Joint for the top corners of a knock-down cabinet frame, 12,000 a year, left and right hand alike. Datum: the cabinet's vertical outer edge, with z = 0 on the post's end.

- Two folded members, 1.5 mm sheet, start 78 mm along each face. Inside, they run from z = 1.5 to 49.5 and to 50.5 mm from the outer face; their outside slopes from (0, 24) over (15, 41) to (33, 51). M6 x 10 screws come from below, 10 and 42 mm from the member's end and 33 mm in.
- Post: M6 screws, driven down from inside the joint, at (37.45, 37.45) and (15.7, 59.2), or mirrored.
- Door pin, 6 mm, rising 7 mm at (10, 10).
- Roof: M5 x 8 screw at (65, 65), sheet underside at z = 50.
- A snap-on cap covers the outside above z = 20, up to 73.3 mm along each face. Its two hooks, 10 mm wide, stand 20 mm from each outer face and catch 73.5 mm along.

A push on the cabinet puts 28 N m on each member joint. Indoor use.

The joint must hold two members and a post square under 28 N m, on either hand. At 12,000 a year a die casting in aluminium A380 puts all the interfaces into one piece.

It is symmetric about its diagonal, so three post holes serve both hands. Each member gets a hollow spigot of 58 mm, long enough for both screws: 28,000 / 32 mm between them is about 880 N each. The spigot's top is at 48.7 mm, 0.8 below the member's, which leaves room for paint. Its lowered, chamfered nose leads the member on.

The base is 4 mm thick. Bosses 13 mm high take the M6 threads, and a pad of the same height guides the door pin. The roof's boss is cored from below to 41 mm, which keeps its wall near 3.4 mm and leaves 9 mm to tap M5. Pockets open upward with draft, so the die needs no slide. Two windows in the base take the cap's hooks.

The model, in FreeCAD:

```python
"""Top corner. Die-cast joint with a spigot for each member. Its boss takes the roof's M5 screw. The same die, with other core pins, casts the bottom corners, whose boss takes an M10 foot."""

from math import pi, radians, tan

import FreeCAD as App
import Part
from FreeCAD import Vector

BAND = 51
T = 1.5
COVER_T = 1
CLEAR = {3: 3.4, 4: 4.5, 6: 6.6}  # clearance holes, ISO 273
PLAY = 0.3
CORNER, FLAT = 78, 52
CREASE = (0, 24)
CROWN = (15, 41)
SHOULDER = (33, BAND)
MEMBER_SCREWS, MEMBER_SCREW_Y = (10, 42), 33  # from a member's end and from its outer face
PAD_T = 6
PAD_END = 43
PAD_Z = BAND - T - PAD_T
CORNER_R, RIM, DRAFT, CAP_Z, CAP_END, CAP_NOTCH = 8, 4, 0.4, 20, 73.3, FLAT + 2
CORNER_BASE = 4
CORE_DRAFT = 1.3
CAST_R = 1.5
SPIGOT, SPIGOT_W, SPIGOT_H, SPIGOT_WALL = 58, FLAT - 3 * T - PLAY, BAND - 2 * T - 0.8, 3.5  # 0.5 of play once coated
NOSE, NOSE_Z, NOSE_RAMP, NOSE_CHAMFER = SPIGOT - PAD_END + 1, PAD_Z - 0.5, 10, 2  # its low nose leads a member on; in a bottom corner it also bears the tapped pad over a castor
BOSS_AT, BOSS_H, PIVOT_PAD, BOSS_CORE = 65, 13, 14, {5: (13, 41), 10: (13, 28)}
HOOK_AT = 20
HOOK_W = 10
HOOK_WINDOW = (-3.4, 0.2)
HOOK_LEDGE = (0, 1.7)
HOOK_LEDGE_Z = 3.2
MEMBER_BOSSES = [p for s in MEMBER_SCREWS for p in ((CORNER + s, MEMBER_SCREW_Y), (MEMBER_SCREW_Y, CORNER + s))]
MIRROR = Vector(1, -1, 0)  # a corner is symmetric about its diagonal, so that it fits every place
POST_W = 50
POST_SET = 25.5
POST_PLATE_W = POST_W - 2 * (T + PLAY)
POST_PLATE_AT = (T + POST_PLATE_W / 2, POST_SET + T + POST_PLATE_W / 2)
POST_PLATE_HOLES = [(d, -d) for d in (POST_SET / 2, -9)]  # on a diagonal, so that the plate fits both ends
POST_SCREWS = [(POST_PLATE_AT[0] + x, POST_PLATE_AT[1] + y) for x, y in POST_PLATE_HOLES]
CORNER_HOLES = [*POST_SCREWS, POST_SCREWS[1][::-1]]
PIVOT_AT = 10
PIVOT_HOLE = 6.4


def mirrored(shape):
    return shape.mirror(Vector(0, 0, 0), MIRROR)


def polygon_face(points):
    return Part.Face(Part.makePolygon([*points, points[0]]))


def rounded_square(size, radius, at, z):
    c = size / 2 - radius
    arcs = [
        Part.makeCircle(radius, Vector(at + x * c, at + y * c, z), Vector(0, 0, 1), angle, angle + 90)
        for x, y, angle in ((1, 1, 0), (-1, 1, 90), (-1, -1, 180), (1, -1, 270))
    ]
    sides = [
        Part.makeLine(a.Vertexes[-1].Point, b.Vertexes[0].Point)
        for a, b in zip(arcs, arcs[1:] + arcs[:1])
    ]
    return Part.Wire([edge for pair in zip(arcs, sides) for edge in pair])


def drafted(plan, z, height, draft):
    """A prism on a convex, counterclockwise plan. It widens upwards if the draft is positive."""
    up = Vector(0, 0, 1)
    spread = height * tan(radians(draft))
    foot = [Vector(x, y, z) for x, y in plan]
    top = []
    for before, point, after in zip(foot[-1:] + foot[:-1], foot, foot[1:] + foot[:1]):
        a = (point - before).normalize().cross(up)
        b = (after - point).normalize().cross(up)
        top.append(point + (a + b) * (spread / (1 + a.dot(b))) + up * height)
    faces = [polygon_face(foot[::-1]), polygon_face(top)]
    for i in range(len(foot)):
        faces.append(polygon_face([foot[i - 1], foot[i], top[i], top[i - 1]]))
    return Part.Solid(Part.Shell(faces))


def shoulder():
    """The frame's outside round a corner."""
    foot, crease = (0, 0), (DRAFT, CREASE[1])
    crown, top = (CROWN[0] + 1.2, CROWN[1] - 1.1), (SHOULDER[0] + DRAFT, BAND)
    lower, upper = [
        Part.makeLoft([rounded_square(2 * CORNER, CORNER_R, CORNER + y, z) for y, z in levels], True)
        for levels in ((foot, crease), (crease, crown, top))
    ]
    return lower.fuse(upper)


def corner_plan(size, diagonal, start=-1):
    return [(start, start), (size, start), (size, diagonal - size), (diagonal - size, size), (start, size)]


def die_core(plan, z):
    """A die's core, which widens upwards with sharp corners."""
    return drafted(plan, z, BAND, CORE_DRAFT)


def pocket(plan, z):
    """The room of a die's core: drafted walls and round corners."""
    core = die_core(plan, z)
    return core.makeFillet(CAST_R, [edge for edge in core.Edges if edge.CenterOfMass.z < z + BAND - 1])


def make_spigot():
    x0, x1 = CORNER, CORNER + SPIGOT - SPIGOT_WALL - 1
    y0, y1 = 2 * T + SPIGOT_WALL, 2 * T + SPIGOT_W - SPIGOT_WALL - 1
    hollow = [(x0, y0), (x1, y0), (x1, y1), (x0, y1)]

    start, end = CORNER - RIM + 1, CORNER + SPIGOT
    near, far = 2 * T, 2 * T + SPIGOT_W
    plan = [
        (start, near),
        (end - NOSE_CHAMFER, near),
        (end, near + NOSE_CHAMFER),
        (end, far - NOSE_CHAMFER),
        (end - NOSE_CHAMFER, far),
        (start, far),
    ]
    spigot = drafted(plan, T, SPIGOT_H, -1).cut(pocket(hollow, T + CORNER_BASE))
    for s in MEMBER_SCREWS:
        at = Vector(CORNER + s, MEMBER_SCREW_Y, T + CORNER_BASE)
        spigot = spigot.fuse(Part.makeCone(6.1, 5.7, BOSS_H - T - CORNER_BASE, at))
    # the feet of the bosses
    feet = [edge for edge in spigot.Edges if len(edge.Vertexes) == 1 and edge.Length > 2 * pi * 6]
    spigot = spigot.makeFillet(CAST_R, feet)

    # clears the member's shoulder
    clearance = polygon_face([
        Vector(0, y, z) for y, z in ((0, CREASE[1] - 2.5), (SHOULDER[0] + 3, BAND), (0, BAND))
    ]).extrude(Vector(CORNER + SPIGOT, 0, 0))
    nose = polygon_face([
        Vector(end + x, 0, z)
        for x, z in (
            (-NOSE - NOSE_RAMP, BAND),
            (-NOSE, NOSE_Z),
            (-1.5 * NOSE_CHAMFER, NOSE_Z),
            (0, NOSE_Z - NOSE_CHAMFER),
            (0, BAND),
        )
    ]).extrude(Vector(0, FLAT, 0))
    return spigot.cut(clearance).cut(nose)


thread = 5

core_d, core_h = BOSS_CORE[thread]
hollow = corner_plan(CORNER - RIM - DRAFT, 2 * BOSS_AT - 2.5, start=RIM)
spigot = make_spigot()
corner = drafted(corner_plan(CORNER, 2 * BOSS_AT + 4), 0, BAND, -0.8).common(shoulder())
corner = corner.fuse(spigot).fuse(mirrored(spigot)).cut(pocket(hollow, CORNER_BASE))

# seat for the cap
seat = corner_plan(CORNER - RIM - DRAFT + (CAP_Z - CORNER_BASE) * tan(radians(CORE_DRAFT)), CORNER + 2 * RIM)
corner = corner.cut(die_core(seat, CAP_Z))

pivot_pad = Part.makeLoft([
    rounded_square(PIVOT_PAD + 2 * DRAFT, RIM, PIVOT_AT, T),
    rounded_square(PIVOT_PAD, RIM, PIVOT_AT, BOSS_H),
], True)
corner = corner.fuse(pivot_pad)

boss_at = Vector(BOSS_AT, BOSS_AT, 0)
boss = Part.makeCone(10, 8.8, BAND - COVER_T, boss_at)
core = Part.makeCone(core_d / 2, core_d / 2 - 0.9, core_h, boss_at)
screw = Part.makeCylinder(thread / 2, BAND, boss_at)
corner = corner.fuse(boss).cut(core).cut(screw)

# rebate for the roof
rebate = Part.makeBox(CORNER, CORNER, COVER_T, Vector(CAP_NOTCH, CAP_NOTCH, BAND - COVER_T))
corner = corner.cut(rebate)

for (x0, x1), depth in (HOOK_WINDOW, 2 * CORNER_BASE), (HOOK_LEDGE, HOOK_LEDGE_Z):  # for the cap's hooks
    width = HOOK_W + 0.5
    hook = Part.makeBox(x1 - x0, width, depth, Vector(CAP_END + x0, HOOK_AT - width / 2, 0))
    corner = corner.cut(hook).cut(mirrored(hook))

for points, d in (MEMBER_BOSSES, 6), (CORNER_HOLES, CLEAR[6]), ([(PIVOT_AT, PIVOT_AT)], PIVOT_HOLE):
    for x, y in points:
        corner = corner.cut(Part.makeCylinder(d / 2, BOSS_H, Vector(x, y, 0)))

result = corner.removeSplitter()
Part.show(result)
```
